The battery and electronics of a body-worn device sit in a plastic box that is wiped and splashed every day. Something has to close the joint between the box and its lid.

- The box's rim measures 82 x 114 mm outside, with 6 mm corner radii and a 2.2 mm wall.
- The lid comes down on hard seats inside the box. That leaves 1.4 mm between rim and lid.
- A step on the lid fills the middle, starting 2.6 mm in from the outer edge.
- The lid's screws all lie inside the rim.
- The lid is opened for service. The seal must stay with it and close again.
- Both faces are as made, without machining.
- 200 a year.

Two unmachined plastic faces need a seal that is soft and makes up for uneven height. I use closed-cell foam, which doesn't soak up water as open foam would.

It is 2 mm thick, and the lid's seats fix the gap at 1.4 mm. The squeeze is therefore 0.6 / 2 = 30% however hard the screws are driven.

The ring is 2.4 mm wide. That covers the whole 2.2 mm wall and still leaves 0.2 mm to the lid's step, so it can't ride up on it. The outside follows the rim, and the inner corners come out at 3.6 mm radius.

It is cut flat as one closed ring, so there is no butt joint to leak. The sheet is self-adhesive and sticks to the lid.

CAD program (CadQuery, mm):

```python
"""Lid gasket."""

import cadquery as cq

BOX_SIZE = (82, 114, 43)
BOX_R = 6
GASKET_T = 2
GASKET_WIDTH = 2.4


def box_outline(inset):
    return (
        cq.Workplane("XY")
        .rect(BOX_SIZE[0] - 2 * inset, BOX_SIZE[1] - 2 * inset)
        .extrude(GASKET_T)
        .edges("|Z")
        .fillet(BOX_R - inset)
    )


gasket = box_outline(0).cut(box_outline(GASKET_WIDTH))

result = gasket
```
